- Fills the height between a frame rail and a castor's mounting plate, under the front of a garden robot.
- Above: the flat underside of a 20 mm wide slotted rail, with M4 nuts in its slot.
- Below: the mounting plate, 20 mm lower.
- Two M4 screws pass up from the plate into the nuts, 47 mm either side of the castor's axis, along the rail.
- The plate also has four M5 screw heads standing on it, 9.5 mm across, at 28 mm along and 22 mm across from the axis. Keep clear of them.
- Load: about 90 N at rest, three times that over bumps. It acts at the wheel, 32 mm from the castor's axis, and swings round with it.
- Wet grass. Four a year.

This spacer is pressed, and the screws take any pull, so printed PETG is enough, and it does not rust. The rail touches it on about 12 mm of width beside the slot. Over 110 mm that is about 1340 mm², and 270 N presses with 0.2 MPa. With the wheel swung out sideways, 270 N x 32 mm / 6 mm puts about 1.4 kN on one side of the slot, which is still only 2.1 MPa.

It is a plain block, 110 x 24 x 20 mm. The length leaves 8 mm beyond each screw. The 24 mm width covers the whole rail and stays 5 mm away from the M5 heads on either side. Two 4.5 mm holes run straight through, and the upright corners have a 5 mm radius.

It prints standing on its large face without supports. The layers lie square to the load and are pressed together.

CAD program (build123d, mm):

```python
"""Castor block."""

import math
from build123d import *

RAIL = 20
HALF = RAIL / 2
LOW_Z = 162
LOW_UNDER = LOW_Z - HALF
CASTOR_SHEET = 5
CASTOR_TOP = 127
CASTOR_BOLT_X = 47
Z = Vector(0, 0, 1)
CUT = Mode.SUBTRACT
HERE = Location()
CLEAR = {2: 2.4, 2.5: 2.9, 3: 3.4, 4: 4.5, 5: 5.5, 6: 6.6}


def both(half, middle=0):
    return middle - half, middle + half


def facing(point, way, across=None):
    """The place at a point whose z runs along way."""
    return Plane(Vector(point), x_dir=across, z_dir=Vector(way)).location


def chamfered(points):
    """An outline; a third number chamfers that corner."""
    out = []
    for before, here, after in zip(points[-1:] + points[:-1], points, points[1:] + points[:1]):
        if len(here) == 2:
            out.append(tuple(here))
            continue
        for other in (before, after):
            share = here[2] / math.dist(here[:2], other[:2])
            out.append(tuple(a + (b - a) * share for a, b in zip(here[:2], other[:2])))
    return out


def polygon(plane, points, r=0):
    with BuildSketch(plane) as outline:
        Polygon(*chamfered(points), align=None)
        if r:
            fillet(outline.vertices(), r)
    return outline.sketch


def prism(plane, points, depth, r=0, mode=Mode.ADD):
    extrude(polygon(plane, points, r), depth, dir=plane.z_dir, mode=mode)


def block(x, y, z, r=0, about="z", mode=Mode.ADD, at=HERE):
    """A block between limits, its edges along one axis rounded."""
    (u, v, w), plane = {"z": ((x, y, z), Plane.XY), "x": ((y, z, x), Plane.YZ), "y": ((z, x, y), Plane.ZX)}[about]
    corners = [(u[0], v[0]), (u[1], v[0]), (u[1], v[1]), (u[0], v[1])]
    prism(Plane(at * plane.offset(min(w)).location), corners, abs(w[1] - w[0]), r, mode)


def holes(d, starts, way, depth, sink=0, point=False, ream=False):
    """Plain holes; sink is the countersink's diameter."""
    return [dict(at=Vector(p), way=Vector(way), d=d, depth=depth, sink=sink, point=point, ream=ream, tap=0) for p in starts]


def drill(table):
    """Cuts a table of holes."""
    tools = []
    for h in table:
        r, depth = h["d"] / 2, h["depth"]
        mouth = (h["tap"] or h["d"]) / 2
        profile = [(0, 0), (h["sink"] / 2, 0), (mouth, h["sink"] / 2 - mouth)] if h["sink"] else [(0, 0), (mouth, 0)]
        if h["tap"] and h["point"]:
            profile += [(mouth, h["tap_depth"]), (r, h["tap_depth"]), (r, depth)]
        else:
            profile += [(mouth, depth)]
        profile += [(0, depth + h["point"] * r / math.tan(math.radians(59)))]
        section = Face(Wire.make_polygon([(a, 0, b) for a, b in profile]))
        tools.append(Solid.revolve(section, 360, Axis.Z).moved(facing(h["at"], h["way"])))
    add(tools, mode=CUT)


high = LOW_UNDER - CASTOR_TOP - CASTOR_SHEET
with BuildPart() as spacer:
    block(both(CASTOR_BOLT_X + 8), both(12), (0, high), 5)
    drill(holes(CLEAR[4], [(x, 0, 0) for x in both(CASTOR_BOLT_X)], Z, high))

result = spacer.part
```
